- Gear in the swing-out arm of a camera's rangefinder. The arm turns two glass wedges on one axis, at equal speed and in opposite ways.
- Datum: the drive shaft, 2.02 mm across. The wedges' axis is 31.2 mm away.
- One pinion sits fast on the shaft and drives a 46-tooth gear 9 mm away: module 0.3, 20° teeth.
- That gear turns one wedge through a single 28-tooth idler. The other wedge needs two idlers in the same distance; these are also this pinion, free on fixed 1.9 mm posts at 18 and 22.2 mm.
- Both wedge gears have 46 teeth.
- Each layer of gears has 1.4 mm of height.
- Load: only the friction of the wedges; the user's force is stopped elsewhere.
- Dry, closed arm, little grease.
- Three per camera: 30,000 a year.

The tooth count comes from the reversing pair. Two idlers must fill the room of one with 28 teeth, so each has 14. On the shaft the same 14 teeth fit the 9 mm centre distance: 0.3 x (14 + 46) / 2. One part thus does all three jobs.

The bore is 2 mm. On the 2.02 mm shaft that is a firm press: 0.02 mm is 1% of the bore, which stretches the brass past its yield but is far from cracking it. On the posts it runs with 0.1 mm of play. Between bore and tooth roots 0.7 mm of metal remains.

Fourteen teeth are fewer than the 17 at which a hob starts to undercut, but with only friction to move, the weaker roots don't matter. The teeth are thinned by about 0.05 mm for backlash.

Brass C360 is turned, reamed and hobbed, and runs on the posts with little grease. A width of 1.3 mm leaves 0.1 mm free in each layer.

The part in FreeCAD (millimetres):

```python
"""Small pinion."""

from math import acos, cos, degrees, radians, sin, tan
import FreeCAD as App
import Part
from FreeCAD import Vector

WEDGE_MODULE, SMALL_TEETH = 0.3, 14
SIDES = (-1, 1)  # the two flanks of a tooth


def polar(r, angle):
    return Vector(r * cos(radians(angle)), r * sin(radians(angle)), 0)


def teeth(module, count):
    """Involute spur teeth, 20 degrees, with the first tooth on the x axis."""
    pitch = module * count / 2
    base, root, tip = pitch * cos(radians(20)), pitch - 1.25 * module, pitch + module
    unroll = lambda r: degrees(tan(acos(min(base / r, 1))) - acos(min(base / r, 1)))
    half = lambda r: 90 / count - degrees(0.08 * module / pitch) + unroll(pitch) - unroll(r)
    flanks = []
    for k in range(count):
        for s in SIDES:
            flanks.append([polar(r, 360 * k / count + s * half(r)) for r in (root, pitch, tip)[::-s]])
    edges = []
    for flank, following in zip(flanks, flanks[1:] + flanks[:1]):
        edges.append(Part.Arc(*flank).toShape())
        edges.append(Part.LineSegment(flank[-1], following[0]).toShape())
    return Part.Face(Part.Wire(edges))


def gear(module, count, width, bore):
    blank = teeth(module, count).extrude(Vector(0, 0, width))
    return blank.cut(Part.makeCylinder(bore / 2, width))


small_pinion = gear(WEDGE_MODULE, SMALL_TEETH, 1.3, 2)

result = small_pinion
Part.show(result)
```
